Lower half of an optical module's housing, with board, port and release slider. In mm, x runs rearwards from the nose shoulder, z up from its lowest edge.

1. Body 18.35 wide, heat sink face z 2.7, tip x 52.4, cover seam z 8.3.
2. Cage: stop x 48.2, recess 15×1.6; latch tabs x 18.6, outside y 8.4, 125 N on one.
3. Board underside z 7.95; 12.5 wide from x 12, 15.2 from 24.8, 16.4 from 39.4; 1.6 notches at x 27, y ±6.75.
4. Chip pad 4×9 from x 32.85, top z 7.4, pressed to 0.8.
5. Slider arms 5.2 high at z 7.1, inner face y 8.75, 8.0 behind x 14.5, stroke 1.9; ears x 15.3–18.3, down to z 3.5, end the stroke; tails 2.2 high, to x 20.5; springs Ø1.7×5.6 ending x 3.5, y ±7.05, z 7.35.
6. Port sleeve 11.5×7.9, axis z 7.75; flange 7×1 ending x -5.4, down to z 2.8; gasket 10.9×7, 1.5 thick, from x -3.4.
7. Cover: M1.6 screws x -3.7, y ±6.8; toes x 41.9–43.2 to hold down; two foam gaskets 0.7 wide, 1 high, in the seam along the board's edges, x 5–38.
8. 200,000 yearly.

Nearly every neighbour is located from this piece, so it is one casting: zinc, hot-chamber die cast and nickel-plated. Slides form the flanks and hooks; only the screw holes are drilled and tapped.

The floor is 1.0 mm thick. A pedestal rises from it to z 6.6, which leaves the chip pad its 0.8 mm, and a 0.5 mm rim keeps the pad in place.

The latch shoulders are cast, with a flat 1.5 mm high and 0.425 mm deep on each flank. All 125 N on one gives 196 MPa, against a yield of about 220 MPa, so this needs a pull test. A bevel behind the flat lets a lifted tab ride off.

Beside the 16.4 mm board there is under 1 mm, too little for a rear screw. Hooks with a sloping underside hold the cover's toes instead.

Dowels of 1.54 mm fill the board's notches and stand on into the cover. The spring pockets open at the seam, so the springs are simply laid in.

CAD program (CadQuery, mm):

```python
"""Base shell."""

from math import radians, tan
import cadquery as cq

BODY_W, BODY_H, TIP_X = 18.35, 8.5, 52.4
FLANK = BODY_W / 2
SINK_Z = 2.7  # the face that meets the cage's heat sink
TOP_Z = SINK_Z + BODY_H
SEAM_Z, SHELF_Z, EDGE_R = 8.3, 5.3, 0.25
NOSE_X, NOSE_W, STEP_X = -15.9, 14.3, -12.5
CHIN_Z = 2.45  # room for the cross bar of the slider's pull tab
STOP_X, STOP_W, STOP_DEPTH = 48.2, 15.0, 1.6  # the hard stop of SFF-8661 ends a recess in the heat sink face
SHOULDER_X = STOP_X - 29.6  # the cage's tabs bear here; shoulder, dip and tail stand where SFF-8661 puts them
LEAD_L, LEAD_DEPTH = 0.6, 0.35  # once lifted, they ride off over this bevel
HOOK_X, TOE_X, POST_X, POST_Y, HOOK_Z, TOE_Z, TOE_R = 41.9, 43.2, 44.4, 8.3, 10.2, 9.55, 0.9
DENT_X, DENT_Y, DENT = 49.4, 5.6, 2.0
SCREW_X = -3.7
SCREW_Y = 6.8
SCREW_D = 1.6
TAP_DRILL, TAP_DEPTH, DRILL_DEPTH = 1.25, 4.1, 4.9
PLAY = 0.1
DRAFT = 2
CARD_W = 16.4
CARD_T = 1.0
BOARD_TOP = TOP_Z - 2.25
BOARD_Z = BOARD_TOP - CARD_T
BOARD_X, BOARD_W, MIDDLE_W, LEDGE = 12.0, 12.5, 15.2, 0.5  # the shells' ledges bear on bare laminate
BOARD_STEPS = [(23.45, BOARD_W / 2), (24.8, MIDDLE_W / 2), (38.8, MIDDLE_W / 2), (39.4, CARD_W / 2)]
KEY_X = 27.0
KEY_Y = 6.75
KEY_D = 1.6
KEY_FIT = 0.06
KEY_H = 1.9
SEAL_X0 = 5.0
SEAL_X1 = 38.0
SEAL_W = 0.7
SEAL_DEPTH = 0.62
PAD_W, PAD_RIM, PAD_SQUEEZE = 9.0, 0.5, 0.2  # thermal pads
PAD_L = 4.0
PAD_T = 1.0
FLOOR_Z = SINK_Z + 1.0
SHEET = 0.4
STROKE = 1.9
ARM_Y, ARM_Z, ARM_H, TAIL_H, TAIL_X = 8.95, 7.1, 5.2, 2.2, 20.5
DIP, DIP_X0, DIP_X1 = 0.75, 12.4, 14.5
END_GAP = 0.3
NOTCH_X = TAIL_X + END_GAP + PLAY
CHANNEL_Y = ARM_Y - SHEET / 2 - PLAY
EAR_X, EAR_Z0 = 15.3, 3.5  # ears in grooves of both shells hold the arms in and end the stroke
GROOVE_X, GROOVE_Y = EAR_X - STROKE, ARM_Y - DIP + SHEET / 2 + PLAY
FINGER_X = 3.5
SPRING_Y = 7.05
SPRING_D = 1.7
SPRING_L = 5.6
PORT_X, PORT_Z, PORT_W, PORT_H = -6.5, 7.75, 13.0, 8.1
PORT_FLOAT = 0.25  # the receptacle is bedded in silver epoxy where the jumper's length puts it, this far either way
LATCH_H = 2.5
MT_L = 8.0
SHORT_MT_L = 4.0
PIN_D = 0.7
PIN_PITCH = 4.6
KEEPER_T = 0.2
RIBBON_L = 23.0
SLEEVE_W = 11.5
WALL_X1 = 1.1
FLANGE_W, FLANGE_T, FLANGE_DOWN, NECK_W, NECK_H = 7.0, 1.0, 1.0, 7.9, 4.1
KNEE_X = 2.3
YOKE_X = 3.1
YOKE_W = 10.0
GLAND_L = 2.5
GLAND_W = 10.5
GLAND_H = 6.6
LENS_X = PORT_X + MT_L + RIBBON_L + SHORT_MT_L
DIE_H = 0.55
CHIP_X = LENS_X + 6.1
CHIP_L = 3.5
PAD_X, PAD_Z = CHIP_X - CHIP_L / 2, BOARD_Z - DIE_H - PAD_T * (1 - PAD_SQUEEZE)


def plan(half):
    """A level outline, mirrored about the centre line."""
    return [(x, -y) for x, y in half] + half[::-1]


def rounded(points, r):
    return cq.Sketch().polygon(points + points[:1]).vertices().fillet(r)


def prism(points, z, height):
    return cq.Workplane("XY", origin=(0, 0, z)).polyline(points).close().extrude(height)


def drafted(sketch, z, height, angle, r=0):
    """A level sketch drawn up or down by height, narrowing on the way; r rounds the far edges."""
    solid = cq.Workplane("XY", origin=(0, 0, z)).placeSketch(sketch).extrude(height, taper=angle)
    if r:
        solid = solid.faces(">Z" if height > 0 else "<Z").edges().fillet(r)
    return solid


def block(x0, x1, w, z0, z1, y=0):
    """A block w wide on the centre line, or a pair at +y and -y."""
    return (
        cq.Workplane("XY", origin=((x0 + x1) / 2, 0, z0))
        .pushPoints([(0, y), (0, -y)] if y else [(0, 0)])
        .box(x1 - x0, w, z1 - z0, centered=(True, True, False))
    )


def beside(gap):
    """The steps in the board's edge, moved outward by gap."""
    return [(x - gap * tan(radians(22.5)), y + gap) for x, y in BOARD_STEPS]


def seal_plan(side, room=0):
    """A seam gasket's way along the board's edge."""
    inner, outer = ([(SEAL_X0 - room, a[1]), a, b, (SEAL_X1 + room, b[1])]
                    for a, b, *_ in (beside(1.5 * PLAY - room), beside(1.5 * PLAY + SEAL_W + room)))
    return [(x, side * y) for x, y in inner + outer[::-1]]


def pedestal(x, length, foot, seat, rim, ahead):
    """A boss that presses a thermal pad, with a rim that keeps it in place"""
    half = PAD_W / 2 + 0.85
    boss = rounded(plan([(x - ahead, half), (x + length + 0.85, half)]), 0.5)
    return drafted(boss, foot, seat + rim - foot, DRAFT).cut(
        block(x - PLAY, x + length + PLAY, PAD_W + 2 * PLAY, seat, seat + rim)
    )


wall, yoke, rib = PORT_X + WALL_X1, PORT_X + YOKE_X, PORT_X + MT_L + KEEPER_T + PORT_FLOAT + PLAY
bulkhead, sleeve, band, dip = yoke + GLAND_L, SLEEVE_W / 2 + 0.25, GLAND_W / 2, CHANNEL_Y - DIP
bay = [(rib + 1.1, band), (4.8, band), (5.8, BOARD_W / 2 - LEDGE), *beside(-LEDGE), (HOOK_X - 0.5, CARD_W / 2 - LEDGE)]
rooms = [  # half outline at the seam, floor
    ([(NOSE_X - 1, PORT_W / 2), (-7.5, PORT_W / 2), (-6.5, sleeve), (wall + 0.6, sleeve)], PORT_Z - PORT_H / 2),
    ([(wall - 1, band), (bulkhead, band)], PORT_Z - GLAND_H / 2),
    ([(bulkhead + 1.2, band), (rib, band)], FLOOR_Z),
    (bay, FLOOR_Z),
]

# side view, with the hooks that hold the cover's toes
body = (
    cq.Workplane("XZ")
    .moveTo(STEP_X, 0)
    .lineTo(0, SINK_Z)
    .lineTo(TIP_X, SINK_Z)
    .lineTo(TIP_X, SHELF_Z)
    .lineTo(POST_X, SHELF_Z)
    .lineTo(POST_X, TOP_Z)
    .lineTo(HOOK_X, TOP_Z)
    .lineTo(HOOK_X, HOOK_Z)
    .lineTo(TOE_X, TOE_Z)
    .lineTo(TOE_X, SEAM_Z + TOE_R)
    .tangentArcPoint((TOE_X - TOE_R, SEAM_Z), relative=False)
    .lineTo(STEP_X, SEAM_Z)
    .close()
    .extrude(FLANK, both=True)
)
body = body.edges("|Y and >X").chamfer(0.4)
body = body.edges().filter(
    lambda e: abs(e.Center().y) > 1
    and e.BoundingBox().xlen > 1
    and not SEAM_Z - 0.1 < e.Center().z < HOOK_Z
).fillet(EDGE_R)
body = body.union(block(NOSE_X, STEP_X, NOSE_W, CHIN_Z, SEAM_Z))

track = [(STEP_X, CHANNEL_Y), (DIP_X0 - STROKE, CHANNEL_Y), (DIP_X1 - STROKE, dip), (SHOULDER_X, dip),
         (SHOULDER_X, FLANK - LEAD_DEPTH), (SHOULDER_X + LEAD_L, FLANK), (STEP_X, FLANK)]
groove = [(dip, EAR_Z0 - PLAY), (GROOVE_Y, EAR_Z0 - PLAY), (GROOVE_Y, SEAM_Z), (dip - PLAY, SEAM_Z)]
for s in (1, -1):  # channels for the slider's arms, ending at the latch shoulders, and grooves for its ears
    body = body.cut(prism([(x, s * y) for x, y in track], ARM_Z - ARM_H / 2 - PLAY, ARM_H + 2 * PLAY))
    body = body.cut(
        cq.Workplane("YZ", origin=(GROOVE_X, 0, 0))
        .polyline([(s * y, z) for y, z in groove])
        .close()
        .extrude(SHOULDER_X - GROOVE_X)
    )
body = body.cut(block(SHOULDER_X, NOTCH_X, 2, ARM_Z - TAIL_H / 2 - PLAY, SEAM_Z, y=dip + 1))
for half, floor in rooms:
    body = body.cut(drafted(rounded(plan(half), 0.6), SEAM_Z, floor - SEAM_Z, DRAFT, 0.35))

# seats of the port latch, the receptacle and the board, and ways for ribbon and tracks
knee = [(-7.2, sleeve + PLAY), (wall + PORT_FLOAT + PLAY, sleeve + PLAY), (PORT_X + KNEE_X + PORT_FLOAT + PLAY, YOKE_W / 2)]
seat = [(BOARD_X - 0.3, BOARD_W / 2 + PLAY), *beside(PLAY), (POST_X, POST_Y)]
body = (
    body.cut(prism(plan(knee), PORT_Z - LATCH_H / 2 - PLAY, LATCH_H + 2 * PLAY))
    .cut(block(wall - FLANGE_T - PORT_FLOAT, wall + PORT_FLOAT, FLANGE_W + 2 * PLAY, PORT_Z - PORT_H / 2 - FLANGE_DOWN, PORT_Z))
    .cut(block(yoke, rib - 1, NECK_W + 2 * PLAY, PORT_Z - NECK_H / 2 - PLAY, PORT_Z + NECK_H / 2 + PLAY))
    .cut(block(0, rib + 2, PIN_PITCH + PIN_D + 0.4, PORT_Z - 0.6, PORT_Z + 0.7))
    .cut(prism(plan(seat), BOARD_Z, CARD_T + 2 * PLAY))
    .cut(block(HOOK_X - 2, POST_X, CARD_W - 2 * LEDGE + PLAY, BOARD_Z - 0.2, BOARD_TOP + 0.2))
    .cut(block(HOOK_X, POST_X, 2 * POST_Y, SEAM_Z, TOP_Z))
)

# recess in the heat sink face
recess = rounded(plan([(STOP_X, STOP_W / 2), (TIP_X + 1, STOP_W / 2)]), 0.6)
body = body.cut(drafted(recess, SINK_Z, STOP_DEPTH, DRAFT, EDGE_R))
body = body.edges(
    cq.selectors.BoxSelector((STOP_X - 1, -FLANK, SINK_Z - 0.01), (TIP_X, FLANK, SINK_Z + 0.01))
).fillet(EDGE_R)

dent = drafted(cq.Sketch().rect(DENT, DENT).vertices().fillet(0.35), SHELF_Z, -1.2, 5)
for s in (1, -1):
    body = body.cut(dent.translate((DENT_X, s * DENT_Y, 0)))

# spring pockets, and slots in which the slider's fingers run free
pocket, back = SPRING_D + 2 * PLAY, FINGER_X + SHEET + END_GAP
body = body.cut(block(FINGER_X - SPRING_L, back, pocket, SEAM_Z - pocket, SEAM_Z, y=SPRING_Y))
body = body.cut(block(FINGER_X - STROKE - END_GAP - PLAY, back, 2, SEAM_Z - pocket, SEAM_Z, y=SPRING_Y + 1))
body = body.cut(block(HOOK_X - 1, POST_X - 0.8, 4.4, BOARD_Z - 0.9, BOARD_Z))  # room for the inlet capacitor
for s in (1, -1):
    body = body.cut(prism(seal_plan(s, PLAY / 2), SEAM_Z, -SEAL_DEPTH))

body = body.union(pedestal(PAD_X, PAD_L, FLOOR_Z, PAD_Z, PAD_RIM, PLAY))
body = body.edges(
    cq.selectors.BoxSelector((PAD_X - 1, -6, FLOOR_Z - 0.01), (PAD_X + PAD_L + 2, 6, FLOOR_Z + 0.01))
).fillet(0.35)

# keys that locate the board, on conical feet
key_r, key_top = (KEY_D - KEY_FIT) / 2, BOARD_Z + KEY_H
key = (
    cq.Workplane("XZ")
    .polyline([(0, FLOOR_Z), (KEY_D / 2 + 0.25, FLOOR_Z), (KEY_D / 2 + PLAY, BOARD_Z), (key_r, BOARD_Z),
               (key_r, key_top - 0.3), (key_r - 0.3, key_top), (0, key_top)])
    .close()
    .revolve(360, (0, 0, 0), (0, 1, 0))
)
for s in (1, -1):
    body = body.union(key.translate((KEY_X, s * KEY_Y, 0)))

# tapped holes
for diameter, depth in ((SCREW_D, TAP_DEPTH), (TAP_DRILL, DRILL_DEPTH)):
    body = body.cut(
        cq.Workplane("XY", origin=(0, 0, SEAM_Z))
        .pushPoints([(SCREW_X, SCREW_Y), (SCREW_X, -SCREW_Y)])
        .circle(diameter / 2)
        .extrude(-depth)
    )

result = body
```
